The child draws on this sheet, the clear front of a sealed magnetic panel, with a steel pen tip, and may lean on it with 50 N. Taking the rear face of its edge as the datum, it must hold a honeycomb of 181 × 122 × 1.3 mm and meet a flat back sheet of 188 × 129 mm in the datum plane all round; a 1.2 mm wide rib, 183.2 × 124.2 mm inside, presses its edge from the front, and a surrounding lip passes 1.9 mm in front of the datum. It is in contact with isoparaffin; the yearly need is 200,000.

A shallow tray gives the honeycomb its room and leaves a flat rim for the seal, all from one sheet. Clear PET, 0.3 mm thick, forms well, resists the oil and keeps the pen close to the powder. It is vacuum formed over a raised plate and trimmed at the rim.

Inside, the tray is 1.3 mm deep and 182 × 123 mm at its mouth. The walls slope by 15 degrees so that it releases from the tool, which leaves about 181.3 × 122.3 mm at the front, still clear of the honeycomb. Corners of R2 help the sheet to draw evenly.

The rim is 3 mm wide, enough for the bond and for the rib that presses on it. The front face stands 1.6 mm from the datum, 0.3 mm below the lip.

The part in CadQuery (millimetres):

```python
"""Front sheet."""

import cadquery as cq

WINDOW_W = 164
STROKE = WINDOW_W
ARM_W = 10
WELL_W, WELL_H = STROKE + ARM_W + 1, 116
SEAT_LAP = 3
PANEL_RIM = 3
PANEL_R = 0.5
FRONT_T = 0.3
CELL_T = 1.3
TRAY_SLOPE = 15
TRAY_R = 2
TRAY_GAP = 0.5
CORE_W, CORE_H = WELL_W + 2 * SEAT_LAP, WELL_H + 2 * SEAT_LAP
PANEL_W, PANEL_H = CORE_W + 2 * (TRAY_GAP + PANEL_RIM), CORE_H + 2 * (TRAY_GAP + PANEL_RIM)


def rounded(width, height, radius):
    """A rectangle with round corners."""
    return cq.Sketch().rect(width, height).vertices().fillet(radius)


def cell_room(t=0.0):
    """The room inside the front sheet's tray; with t, the tray's outside."""
    face = rounded(
        PANEL_W - 2 * PANEL_RIM + 2 * t,
        PANEL_H - 2 * PANEL_RIM + 2 * t,
        TRAY_R + t,
    )
    return (
        cq.Workplane("XY")
        .placeSketch(face)
        .extrude(CELL_T + t, taper=TRAY_SLOPE)
        .faces(">Z")
        .edges()
        .fillet(0.15 + t)
    )


result = (
    cq.Workplane("XY")
    .placeSketch(rounded(PANEL_W, PANEL_H, PANEL_R))
    .extrude(FRONT_T)
    .union(cell_room(FRONT_T))
    .cut(cell_room())
)
```
